- Fixes a folding drone arm to the frame and forms the fixed half of its hinge. 600 a year.
- Datum: centre of the vertical stop face that meets the arm's sleeve, 56 wide and 60 high.
- Frame plates lie 30 above and below. Each has four 6.6 holes, 24 and 115 behind the face, 22 to either side.
- Hinge pin: vertical, 39 to one side, in the plane of the face; 10 diameter, stepped to 14 in its upper part. The arm's knuckle is 34 high, and 36 over the flanges of its two bushes. Folded, its heel lands on a flat 28 from the centre line.
- Latch: turns on an M5 screw parallel to the arm, 37 to the other side and 23 down. Its 8° wedge jaw pulls with 3 kN.
- The latch's locking screw bears 5 behind the face, 33 out and 26.5 up, leaning 35°.
- Cables and a hose pass along the centre, out of the arm's 41 bore.
- Bending in flight: 171 N m. Rain, fertiliser dust.

The bracket turns 171 N m of bending into a couple between two plates 60 apart: 2.85 kN, or 0.71 kN on each of four M6 screws. That suits 6061-T6 milled from solid and anodised; 600 a year don't pay for a casting tool and its machining.

The block is 125 long. A window through its height leaves 2.5 side walls, an 18 front wall and thick corners for M6 threads 12 deep. The 41 bore has a 1.5 chamfer at the stop face, where the cables flex.

A slot 36.2 high takes the knuckle between two lugs about 12 thick. The upper lug is bored 14 and the lower 10, to suit the stepped pin.

On the latch side an ear about 12 thick slopes 8° at the back for the wedge. The pull acts 8.5 from the body: 25.5 N m on the 26 high strip under the jaw is about 41 MPa. A notch in the ear gives the locking screw a square seat.

The model, in FreeCAD:

```python
"""Root bracket. side -1 is the mirror image."""

import math
import FreeCAD as App
import Part
from FreeCAD import Vector

PITCH = {3: 0.5, 4: 0.7, 5: 0.8, 6: 1, 8: 1.25}
RAIL_H = 60
ROOT_L = 125
ROOT_W = 56
ROOT_WALL = 2.5
ROOT_BORE = 41
BORE_EDGE = 1.5
EAR_T = 12
EAR_Y = 43
ROOT_SCREWS = [(x, y) for x in (-24, -115) for y in (-22, 22)]
ROOT_THREAD = 12
PIN_Y = -39
PIN_D = 10
KNUCKLE_R = 10
FORK = (-18, 18.2)
PIN_STEP_D = 14
LATCH_Y = 37
LATCH_Z = 23
LATCH_JAW = 7
WEDGE = 8
WEDGE_Y = LATCH_Y - LATCH_JAW
LOCK_X = -5
LOCK_SEAT = (33, 26.5)
LOCK_LEAN = 35
X = Vector(1, 0, 0)
Z = Vector(0, 0, 1)


def sin(degrees):
    return math.sin(math.radians(degrees))


def cos(degrees):
    return math.cos(math.radians(degrees))


def tan(degrees):
    return math.tan(math.radians(degrees))


def hole(d, at, way, depth):
    return Part.makeCylinder(d / 2, depth, at, way)


def drilled(d, at, way, depth):
    """A blind hole that ends in the point of a 140 degree drill."""
    return [hole(d, at, way, depth),
            Part.makeCone(d / 2, 0, d / 2 * tan(20), at + way * depth, way)]


def lead_in(d, at, way, width=0.5):
    """The chamfer at the mouth of a hole."""
    return Part.makeCone(d / 2 + width, d / 2, width, at, way)


def tapped(m, at, way, depth):
    """A blind thread; its core hole goes two pitches deeper."""
    return [hole(m, at, way, depth)] + drilled(round(m - PITCH[m], 1), at, way, depth + 2 * PITCH[m])


def block(x0, x1, y0, y1, z0, z1):
    return Part.makeBox(x1 - x0, y1 - y0, z1 - z0, Vector(x0, y0, z0))


def outline(corners):
    """The edges from the first corner to the last; a third number rounds that corner."""
    points = [Vector(c[0], c[1], 0) for c in corners]
    edges = []
    start = points[0]
    for i in range(1, len(corners)):
        corner = points[i]
        if len(corners[i]) > 2:
            r = corners[i][2]
            back = (points[i - 1] - corner).normalize()
            on = (points[i + 1] - corner).normalize()
            half = math.degrees(back.getAngle(on)) / 2
            a = corner + back * (r / tan(half))
            b = corner + on * (r / tan(half))
            middle = corner + (back + on).normalize() * (r / sin(half) - r)
            edges.append(Part.LineSegment(start, a).toShape())
            edges.append(Part.Arc(a, middle, b).toShape())
            start = b
        else:
            edges.append(Part.LineSegment(start, corner).toShape())
            start = corner
    return edges


def prism(edges, z0, z1):
    face = Part.Face(Part.Wire(edges))
    return face.translated(Vector(0, 0, z0)).extrude(Vector(0, 0, z1 - z0))


def ear_back(y):
    return EAR_T - (y - WEDGE_Y) * tan(WEDGE)


def from_seat(along, across=0):
    """y and z, from the knob screw's tip: along its axis, and outward across it."""
    return (LOCK_SEAT[0] - along * sin(LOCK_LEAN) + across * cos(LOCK_LEAN),
            LOCK_SEAT[1] + along * cos(LOCK_LEAN) + across * sin(LOCK_LEAN))


def lock_notch():
    edges = outline([from_seat(0, 14), from_seat(16, 14), from_seat(16, -6), (*from_seat(0, -6), 3.2), from_seat(0, 14)])
    # x, y, z become y, z, x
    return prism(edges, 2 * LOCK_X, 0).rotated(Vector(0, 0, 0), Vector(1, 1, 1), 120)


def root_outline():
    side = ROOT_W / 2
    pin = Vector(0, PIN_Y, 0)
    # the underside runs into the knuckle on its way to this point of the circle
    aim = pin + Vector(-KNUCKLE_R / 2, -KNUCKLE_R * cos(30), 0)
    run = (aim - Vector(-25, -side, 0)).normalize()
    meet = aim - run * (2 * run.dot(aim - pin))
    leave = pin + Vector(KNUCKLE_R * sin(44), KNUCKLE_R * cos(44), 0)
    body = outline([(0, EAR_Y), (-ear_back(EAR_Y), EAR_Y), (-ear_back(side), side),
                    (-ROOT_L, side, 4), (-ROOT_L, -side, 4), (-25, -side, 11), (meet.x, meet.y)])
    knuckle = Part.Arc(meet, pin + Vector(0, -KNUCKLE_R, 0), leave).toShape()
    stop = outline([(leave.x, leave.y), (KNUCKLE_R * tan(22), PIN_Y + KNUCKLE_R), (0, PIN_Y + KNUCKLE_R), (0, EAR_Y)])
    return body + [knuckle] + stop


def root_window():
    """Open top and bottom; the corners stay for the screws."""
    wide, narrow = ROOT_W / 2 - ROOT_WALL, 16
    half = [(narrow, -18, 6.5), (narrow, -30, 2.5), (wide, -30, 6.5), (wide, -109, 6.5), (narrow, -109, 2.5), (narrow, 4 - ROOT_L, 6.5)]
    return outline([(-18, 0)] + [(x, y, r) for y, x, r in half] + [(x, -y, r) for y, x, r in reversed(half)] + [(-18, 0)])


def root_blank():
    """Fork, stop face and ear, on a solid body."""
    blank = prism(root_outline(), -RAIL_H / 2, RAIL_H / 2)
    ear_ends = [e for e in blank.Edges
                if abs(e.CenterOfMass.y - EAR_Y) < 0.01 and e.BoundBox.ZLength < 0.01]
    blank = blank.makeFillet(8, ear_ends)
    blank = blank.cut(block(-45, 15, -60, -ROOT_W / 2, *FORK))
    return blank.cut([
        hole(PIN_D, Vector(0, PIN_Y, 0), -Z, RAIL_H),
        hole(PIN_STEP_D, Vector(0, PIN_Y, 0), Z, RAIL_H),
        lead_in(PIN_STEP_D, Vector(0, PIN_Y, RAIL_H / 2), -Z),
        hole(5.2, Vector(0, LATCH_Y, -LATCH_Z), -X, EAR_T),
        lock_notch(),
    ])


side = 1

bracket = root_blank()
bracket = bracket.cut(prism(root_window(), -RAIL_H / 2, RAIL_H / 2))
bracket = bracket.cut(hole(ROOT_BORE, Vector(-ROOT_L, 0, 0), X, ROOT_L))
bracket = bracket.cut(lead_in(ROOT_BORE, Vector(0, 0, 0), -X, BORE_EDGE))
for s in (-1, 1):
    for x, y in ROOT_SCREWS:
        for tool in tapped(6, Vector(x, y, s * RAIL_H / 2), Z * -s, ROOT_THREAD):
            bracket = bracket.cut(tool)
bracket = bracket.removeSplitter()
if side < 0:
    bracket = bracket.mirror(Vector(0, 0, 0), Vector(0, 1, 0))

result = bracket
Part.show(result)
```
